Upright bars fill the upper part of a guard rail, so that nobody leans or reaches through toward a robot. Each stands between two horizontal rails 40 mm wide, whose facing flat sides are 593 mm apart, and the bars follow each other at 99 mm. No gap may exceed 90 mm. A person may push on the middle of a single bar with 300 N. One vehicle has 47 of them, which makes 940 a year, and their weight counts because the vehicle has to go on a trailer.

With 940 a year the bar should be a single saw cut. I use round S235 tube, 20 mm outside with a 2 mm wall, cut square to 593 mm. The ends meet flat rail faces, so they need no shaping before welding, and a round bar can go in at any angle. The finished rail is powder coated as a whole.

The gap is 99 - 20 = 79 mm. That is under the 90 mm allowed and stops a body, but not an arm: ISO 13857 asks for 850 mm between such a gap and the danger, and even the axis that the robot turns about is only 727 mm from the side bars. So the bars alone don't stop anyone reaching through, and I ask the designer of the rails for steel mesh across their inner side, from the top rail down to the lowest one: 2 mm wire with square openings of 10 mm, welded to the rails before coating. Only fingers pass it, for which the standard asks for 25 mm, and the robot's controller has to keep the arm at least that far from the mesh. The bars stand in the middle of the rails' width, 10 mm back from the inner faces, so the mesh lies flat on the rails and the bars need no change. It adds about 15 kg to each vehicle, 3.7 m² at 4.1 kg/m². If the ends only rested, 300 N in the middle would give 300 × 593 / 4 = 44 N m. On a section modulus of 464 mm³ that is 96 MPa, well under the steel's 235. Solid 20 mm bar would be stronger than needed and weigh 1.46 kg against 0.53 kg, 44 kg more for each vehicle.

CAD program (OpenSCAD, mm):

```openscad
// Rail bar.

$fn = 96;

RAIL_TOP = 1288;
RAIL_MID = 635;
TOP_RAIL_H = 60;
BAR_D = 20;
BAR_WALL = 2;
eps = 0.01;

BAR_LENGTH = RAIL_TOP - TOP_RAIL_H - RAIL_MID;
outside = BAR_D;
bore = BAR_D - 2 * BAR_WALL;
length = BAR_LENGTH;

// A cylinder along z, from z0 to z1.
module rod(d, z0, z1) {
    translate([0, 0, z0])
        cylinder(d = d, h = z1 - z0);
}

difference() {
    rod(outside, 0, length);
    rod(bore, -eps, length + eps);
}
```
